No dust may slip round the filter of a robot vacuum's bin, and this seal closes the gap.

The filter sits in a plastic frame whose body is 126 x 32 mm with 3 mm corner radii. It pushes into an opening in the bin's rear wall of 128.8 x 34.8 mm with 4.4 mm corners, at least 3.5 mm deep. A flange on the frame, 4 mm wider all round, stops against the outside of the wall. The seal stays on the frame, behind that flange.

The blower draws up to 2,500 Pa across it. Owners take the frame out by hand every few weeks, so it must go back easily and seal again each time. Dry, fine dust. One per robot, 300,000 a year.

The gap between frame and opening is 1.4 mm all round. A ring 2 mm wide fills it with 30% squeeze, which seals against 2,500 Pa and still lets a thumb push the frame home. Soft foam suits that better than solid rubber, which would need a much closer fit between two mouldings to go in as easily.

Inside, the ring matches the frame's body, 126 x 32 mm with 3 mm corners. Outside it is 130 x 36 mm with 5 mm corners, so the width stays the same round the bends. Cut to the body's own size, the ring has no stretch to grip with, so it is glued to the frame; otherwise it could stay behind in the opening when the frame is pulled out.

It is 3 mm thick, so it lies wholly within the 3.5 mm depth of the opening and doesn't hang out into the dust.

The shape is flat, so a steel-rule die cuts it from 3 mm sheet in one stroke, with no mould to pay for.

The part in CadQuery (millimetres):

```python
"""Filter seal. Squeezed from 2 to 1.4 in the bin's opening, so that no dust passes the filter by."""

import cadquery as cq

FILTER_W = 126
FILTER_H = 32


def filter_plan(by=0):
    return cq.Sketch().rect(FILTER_W + 2 * by, FILTER_H + 2 * by).vertices().fillet(3 + by).reset()


thickness = 3

opening = cq.Workplane("XY").placeSketch(filter_plan()).extrude(thickness)

result = cq.Workplane("XY").placeSketch(filter_plan(2)).extrude(thickness).cut(opening)
```
